This part takes the driver's push from the input rod to the middle of a rubber disc in a brake booster, and it opens the air valve on the way. Call the rubber valve's face zero and measure forward.

The rod ends in an 8 mm ball on a 5.2 mm neck, centred at zero. It tilts up to 2°, pushes with up to 3.5 kN, and also pulls the part back. The valve has a 14 mm hole, and the part must seal on its face, inside a fixed seat of 20.4 mm bore. A fork 3.5 mm thick with a 10 mm slot lies at 12.7 to 16.2; its front face stops the part at rest, and 2.8 mm must stay free behind the fork, so that the part never strikes it on the way forward. The housing guides it in a 16 mm bore up to 36, then a 12 mm bore to the disc at 39. At rest it must stand 1.15 mm short of the disc. We need 100,000 a year.

Everything here is coaxial and the lengths matter, so the plunger is turned from C10C bar and zinc plated. This soft steel can also be staked over the ball.

The air seat is a 17 mm disc: wider than the valve's 14 mm hole, and with 1.7 mm all round for air inside the fixed seat. The guide is 15.8 mm and the tip 11.9 mm. The tip ends at 37.85, which leaves the 1.15 mm gap. It is 3.6 mm long, so the guide's shoulder lies at 34.25 and meets the housing's step at 36 after 1.75 mm, well before the part could strike the fork.

The fork's groove runs from 9.9 to 16.2, so its front wall rests on the fork and 2.8 mm stays free behind. Its 8.4 mm core is the weakest section: 3,500 N / 55 mm² = 64 MPa.

The ball sits in an 8.2 mm socket with a conical floor. A collar 1 mm thick is closed round it to 43° past its middle. That leaves a 6 mm opening, which the 8 mm ball cannot leave.

CAD program (CadQuery, mm):

```python
"""Valve plunger. collar: the height of the collar before it is staked over the rod's ball.

z points forward; the rubber valve's face, the brief's zero, is at z = -20.
"""

from math import cos, radians, sin, tan
import cadquery as cq

SHEET = 1.2
STOP_Z = -8.5
DISC_Z = 19
DISC_GAP = 0.05
TIP_R, GUIDE_R, GROOVE_R = 6, 8, 4.2  # the rubber disc's radius is 12, so the boost ratio is (12 / TIP_R) ** 2 = 4
KEY_Z = STOP_Z + SHEET
KEY_T = 3.5
POPPET_Z = -20
VALVE_TRAVEL = 1.15
ROD_R = 4
BALL_Z = POPPET_Z
BALL_PLAY = 0.1
PLUNGER_TIP, TIP_L, PLUNGER_GROOVE = DISC_Z - VALVE_TRAVEL, 3.6, (KEY_Z - 2.8, KEY_Z + KEY_T)
SOCKET_R, COLLAR_R, AIR_SEAT_R, WAIST_R, COLLAR_TURN = ROD_R + BALL_PLAY, 5.1, 8.5, 7, 43
SOCKET_APEX = BALL_Z + ROD_R / sin(radians(70))


def around_ball(radius, turn):
    """The point at radius from the ball's centre, turn degrees below its equator."""
    return radius * cos(radians(turn)), BALL_Z - radius * sin(radians(turn))


collar = None

guide, tip, (back, front) = GUIDE_R - 0.1, TIP_R - DISC_GAP, PLUNGER_GROOVE
plunger = (
    cq.Workplane("XZ")
    .polyline([
        (0, PLUNGER_TIP), (tip - 0.1, PLUNGER_TIP), (tip, PLUNGER_TIP - 0.1), (tip, PLUNGER_TIP - TIP_L),
        (guide - 0.2, PLUNGER_TIP - TIP_L), (guide, PLUNGER_TIP - TIP_L - 0.2),
        (guide, front), (GROOVE_R, front), (GROOVE_R, back), (WAIST_R, back),
        (WAIST_R, POPPET_Z + 2), (AIR_SEAT_R, POPPET_Z + 2), (AIR_SEAT_R, POPPET_Z),
        (SOCKET_R, POPPET_Z), (SOCKET_R, SOCKET_APEX - SOCKET_R / tan(radians(70))), (0, SOCKET_APEX),
    ])
    .close()
    .revolve(360, (0, 0, 0), (0, 1, 0))
)

if collar:
    lip = cq.Workplane("XZ").polyline([
        (SOCKET_R, POPPET_Z), (SOCKET_R, POPPET_Z - collar), (COLLAR_R, POPPET_Z - collar), (COLLAR_R, POPPET_Z),
    ])
else:
    lip = (
        cq.Workplane("XZ")
        .moveTo(SOCKET_R, BALL_Z)
        .lineTo(COLLAR_R, BALL_Z)
        .threePointArc(around_ball(COLLAR_R, COLLAR_TURN / 2), around_ball(COLLAR_R, COLLAR_TURN))
        .lineTo(*around_ball(SOCKET_R, COLLAR_TURN))
        .threePointArc(around_ball(SOCKET_R, COLLAR_TURN / 2), (SOCKET_R, BALL_Z))
    )

result = plunger.union(lip.close().revolve(360, (0, 0, 0), (0, 1, 0)))
```
